The end fitting joins a hand's pull line to the shoulder harness. The harness ends in a standard receiver for a 3/16 in (4.76 mm) ball. It closes behind the ball, needs 4 mm of free length there, and has a slot for a neck of up to 3 mm.

The line is 1.1 mm braided UHMWPE with a spliced eye, 2.2 mm thick. It must be attached and taken off by hand, without knots, crimps or tools, because the prosthetist renews the line through the frame. Sharp edges would cut it.

The wearer can pull with 280 N. The fitting hangs outside the hand near the wrist, against sleeve and skin, in sweat and rain, so keep it small and smooth. We need 1,000 a year.

Ball and line need different ends, so the piece is a ball and a small barrel joined by a neck, turned in one from 316L stainless. 303 would be quicker to turn, but the sulphur that lets it cut freely also lets sweat pit it, and it gives off nickel to the skin. 316L stands sweat far better and gives off very little nickel; at 1,000 small pieces a year its slower turning hardly counts.

The ball is 4.76 mm, as the receiver asks. The neck is 2.4 mm thick and leaves 4.9 mm free behind the ball. It is the weakest section: 280 N on 4.5 mm² is 62 MPa, well below the steel's yield, which is 170 MPa even when annealed. The barrel's two walls beside its hole keep 4.6 mm² together.

The barrel has the ball's diameter and is 6 mm long, with a cross hole of 2.5 mm. The spliced eye is pushed through the hole and looped back over the fitting, a hitch that tightens under load and comes off by hand. Both mouths of the hole are milled to a radius of 0.5 mm all round and polished smooth, and the piece is tumbled, so that the braid meets no sharp edge. A plain countersink would leave one, because the barrel's round side falls away from it: a flare to 3.3 mm would be 0.4 mm wide along the barrel and only 0.03 mm at the hole's sides. Chamfers of 0.5 mm keep the barrel's ends kind to sleeve and skin.

CAD program (build123d, mm):

```python
"""Ball terminal, of 316L stainless. The harness's receiver closes round its neck; the line's spliced eye is hitched through the cross hole at its origin."""

from build123d import *

BALL_D, NECK_D, BALL_REACH = 4.76, 2.4, 10  # 3/16 in ball terminal, for the receiver of a harness cable; the reach is from its eye
BARREL_L, BARREL_CHAMFER, BARREL_EYE, BARREL_MOUTH_R = 6, 0.5, 2.5, 0.5  # the hole's mouths are rounded all round, to spare the braid
UP = (Align.CENTER, Align.CENTER, Align.MIN)


def spot(pair, y):
    return Vector(pair[0], y, pair[1])


def across(pair, y, way=1):
    """The place of a round piece whose axis runs along y, across the barrel, from this y; the pair is (x, z), and a way of -1 turns it round."""
    return Pos(spot(pair, y)) * Rot(-90 * way, 0, 0)


with BuildPart() as terminal:
    Cylinder(BALL_D / 2, BARREL_L)
    chamfer(terminal.edges().filter_by(GeomType.CIRCLE), BARREL_CHAMFER)
    Cylinder(NECK_D / 2, BALL_REACH, align=UP)
    with Locations((0, 0, BALL_REACH)):
        Sphere(BALL_D / 2)
    with Locations(across((0, 0), 0)):
        Hole(BARREL_EYE / 2)
    fillet(terminal.edges().filter_by(GeomType.BSPLINE), BARREL_MOUTH_R)  # only the hole's two mouths are such curves

result = terminal.part
```
